This is the underside of a serving tray that comes down from the ceiling, so guests see it from below. It closes the tray's hollow against steam and wet cloths.

Measure down from the rim of the upper shell, which is 370 mm across. Inside hang three M3 standoffs, on a radius of 105 mm, 120° apart, ending 22.5 mm down. Three rod ends with nuts reach 15 mm down and 178 mm out; the plate they hold reaches 181 mm out and 5.5 mm down. A distance sensor with an M18 barrel looks out at the centre; its 22 mm head bears from outside and its nut from inside.

The dish's weight goes through other parts. Yours sees only wiping and the odd knock, but it must come off for repair. A hundred trays a year, and tooling money is short.

A shallow dish nearly 370 mm wide would need a large injection mould, too much for 100 a year. Thermoformed ABS needs one simple tool and gives a clean face for guests.

The mouth is 369 mm across, so the joint hides just inside the upper shell's edge. The sides rise with 3° of draft to leave the tool, and the outer edge is rounded to 4.5 mm, which the sheet follows without thinning to nothing. With a 2 mm wall the inside still clears the rod nuts by about 4 mm and their plate by about 1 mm.

The pan is 24.4 mm deep. That sets its inner face on the standoffs' ends and leaves 0.1 mm at the rim for sealant. Three 3.4 mm holes take M3 screws, so it can be removed. An 18.4 mm hole in the middle passes the sensor's barrel and lies fully under its head.

CAD program (build123d, mm):

```python
"""Tray pan. Mouth down, as it lies on its tool."""

import math
from build123d import *

Z = Vector(0, 0, 1)
ON_BASE = (Align.CENTER, Align.CENTER, Align.MIN)
CLEAR = {2.5: 2.9, 3: 3.4, 4: 4.5, 5: 5.5, 6: 6.6, 8: 9, 10: 11}  # ISO 273 clearance holes
GLUE_LINE = 0.1
ROD_ANGLES = (60, 180, 300)
TRAY_D, TRAY_H, TRAY_DRAFT, DECK_H, DECK_WALL, PAN_WALL = 370, 33, 3, 8, 2.5, 2
WELL_DEPTH = 8
PAN_SCREW_R = 105
PAN_STANDOFF = 20
STIFFENER_TOP = TRAY_H - WELL_DEPTH - DECK_WALL
PAN_FLOOR = STIFFENER_TOP - PAN_STANDOFF
SENSOR_D = 18


def at(origin, z_dir=Z, x_dir=None):
    return Plane(origin=origin, z_dir=z_dir, x_dir=x_dir).location


def polar(radius, angle):
    return radius * math.cos(math.radians(angle)), radius * math.sin(math.radians(angle))


def half_section(*points):
    """A turned outline through (radius, z); a third number chamfers that corner."""
    path = []
    for before, here, after in zip(points[-1:] + points[:-1], points, points[1:] + points[:1]):
        corner = Vector(here[:2])
        path += [corner + (Vector(p[:2]) - corner).normalized() * here[2] for p in (before, after)] if len(here) > 2 else [corner]
    with BuildSketch(Plane.XZ) as sketch:
        with BuildLine():
            Polyline(*path, close=True)
        make_face()
    return sketch.sketch


def holes(d, depth, places, along=-Z):
    with Locations(*(at(p, along) for p in places)):
        Cylinder(d / 2, depth, align=ON_BASE, mode=Mode.SUBTRACT)


def level(points, z):
    return [(x, y, z) for x, y in points]


PAN_H = TRAY_H - DECK_H - GLUE_LINE - PAN_FLOOR + PAN_WALL


def pan_body(inset):
    radius, top = TRAY_D / 2 - 0.5 - inset, PAN_H - inset
    with BuildPart() as body:
        revolve(half_section((0, 0), (radius, 0), (radius - top * math.tan(math.radians(TRAY_DRAFT)), top), (0, top)), Axis.Z)
        fillet(body.edges().group_by(Axis.Z)[-1], 4.5 - inset)
    return body.part


with BuildPart() as pan:
    add(pan_body(0))
    add(pan_body(PAN_WALL), mode=Mode.SUBTRACT)
    holes(CLEAR[3], PAN_H, level([polar(PAN_SCREW_R, a) for a in ROD_ANGLES], PAN_H))
    holes(SENSOR_D + 0.4, PAN_WALL, [(0, 0, PAN_H)])

result = pan.part
```
